Magnetic angle sensors in a robot joint sit close behind the motor, whose stray field would disturb them. A screen is needed between the two. Datum: the flat aluminium wall that it lies on, rearward positive; mm.

- The rotor's magnets end 9 ahead of the datum; the sensor's magnet ring starts 4 behind it.
- The wall has a recess 58 across, 1.2 deep.
- A neck 27.6 across turns through the centre at 3,030 rpm; a turning disc 43 across begins at 2.7.
- An aluminium ring, 49 to 58 across, is screwed down on top by four M2 screws on a 53.6 circle at 90°.
- Motor leads pass at radius 31.
- No load but the clamping; dry air.
- Yearly need: 1,500.

A screen works by offering the field an easier path, so it must be soft magnetic steel; aluminium or stainless 304 would do little. DC01 sheet is cheap and soft enough. I choose 0.5 mm, which leaves 2.2 mm to the turning disc; how much field still gets through is to be measured.

The disc is 57.2 mm across, so it drops into the 58 mm recess and stays clear of the leads. The 31 mm bore leaves 1.7 mm round the spinning neck.

It needs no fastening of its own, because the ring above clamps its edge. The four screws pass through notches 2.7 mm wide, open to the rim. Closed holes would leave slivers of 0.45 mm.

A flat outline like this is laser-cut without a tool, tumbled to take off the burr, and zinc plated.

The model, in CadQuery:

```python
"""Shield."""

from math import cos, radians, sin
import cadquery as cq

LEAD_IN = 0.4
QUARTERS = (0, 90, 180, 270)
M2, M25, M3 = 2, 2.5, 3
CLEAR = {M2: 2.2, M25: 2.7, M3: 3.2}  # ISO 273, fine
SHIELD_T, SHIELD_BORE = 0.5, 31
SENSOR_SEAT_D = 58
POST_CIRCLE = 53.6


def polar(r, angle):
    return r * cos(radians(angle)), r * sin(radians(angle))


def rim_pockets(circle, width, angles, z):
    """Notches for screw shanks, open to the rim."""
    sketch = cq.Workplane("XY", origin=(0, 0, z))
    for a in angles:
        sketch = sketch.moveTo(*polar(circle / 2 + width / 2, a)).slot2D(2 * width, width, a)
    return sketch


result = (
    cq.Workplane("XY")
    .circle(SENSOR_SEAT_D / 2 - LEAD_IN)
    .circle(SHIELD_BORE / 2)
    .extrude(SHIELD_T)
    .cut(rim_pockets(POST_CIRCLE, CLEAR[M25], QUARTERS, 0).extrude(SHIELD_T))
)
```
